Please design the housing that holds a ball screw's two thrust bearings up against the head plate of a lift.

Take the head plate's underside and the screw's axis as datum. The bearings are 7202s, back to back, 35 outside and 22 high together. Their upper ring sits 2 mm up inside the head plate. The plate has four counterbored holes for M6 at ±27 across and ±15 fore and aft, with 8 mm of plate under the heads. The outer rings must always end up clamped. The screw is 20 mm thick below the bearings.

The drive can pull the screw down with 4 kN. Two rubber buffers, 30 across, hang at ±58 beside the axis, and the lift comes up to 26 mm below the plate when they are pressed. We build 40 a year, for a hall with some acid mist.

The rings have to be clamped whatever the tolerances, so the housing must never touch the head plate. The bearings reach from 2 mm above the datum to 20 below. I bore the seat 19.5 deep in a body whose top stands 0.5 mm off the plate, and the screws then always pull on the rings.

Under the seat a 4 mm floor with a 29 mm hole carries the outer ring and clears the 20 mm screw. Four M6 screws at 3 N m give about 2.5 kN each, 10 kN in all, so the joint stays shut. Their threads are 14 deep. All of their pull runs through the floor. With the drive's 4 kN on top, the floor sees at most 14,000 / (π × 35 × 4) = 32 MPa in shear, and 6061-T6 yields at about 160.

The body is 70 × 48 and 23.5 high, which ends 24 below the plate and passes between the buffers. It is milled from 6061 and bored from the top face in one set-up, so seat and face are square to each other.

The part in CadQuery (millimetres):

```python
"""Bearing housing. Its top face is z = 0, 0.5 below the head plate's underside; HEAD_Z, THRUST_Z and HOUSING_Z are heights above the column's foot."""

import cadquery as cq

PITCH = {3: 0.5, 4: 0.7, 5: 0.8, 6: 1, 8: 1.25, 10: 1.5, 12: 1, 20: 1.5}  # M12 and M20 are fine threads
LEAD_IN = 0.5
HEAD_Z = 610
THRUST_D = 35
THRUST_Z = 590
HOUSING_GAP = 0.5  # stays open under the head plate, so that the housing's screws, at 3 N m, clamp the outer rings
HOUSING_Z = HEAD_Z - HOUSING_GAP
BUFFER_H = 30
BUFFER_ROOM = 6  # how far the upper buffers can give before anything else meets
HOUSING_H = BUFFER_H - BUFFER_ROOM - HOUSING_GAP
BOTH = (-1, 1)


def corners(a, b):
    return [(i * a, j * b) for i in BOTH for j in BOTH]


HOUSING_SCREWS = corners(27, 15)


def tapped(body, spots, size, depth):
    """Blind tapped holes into the top face, with the tap drill's hole three pitches deeper."""
    top = body.faces(">Z").workplane(origin=(0, 0, 0))
    return top.pushPoints(spots).hole(size, depth).pushPoints(spots).hole(size - PITCH[size], depth + 3 * PITCH[size])


housing = (
    cq.Workplane("XY")
    .rect(70, 48)
    .extrude(-HOUSING_H)
    .edges("|Z")
    .fillet(5)
    .faces(">Z")
    .workplane(origin=(0, 0, 0))
    .cboreHole(29, THRUST_D, HOUSING_Z - THRUST_Z)
    .faces(">Z")
    .edges(cq.selectors.RadiusNthSelector(-1))
    .chamfer(LEAD_IN)
)
housing = tapped(housing, HOUSING_SCREWS, 6, 14)

result = housing
```
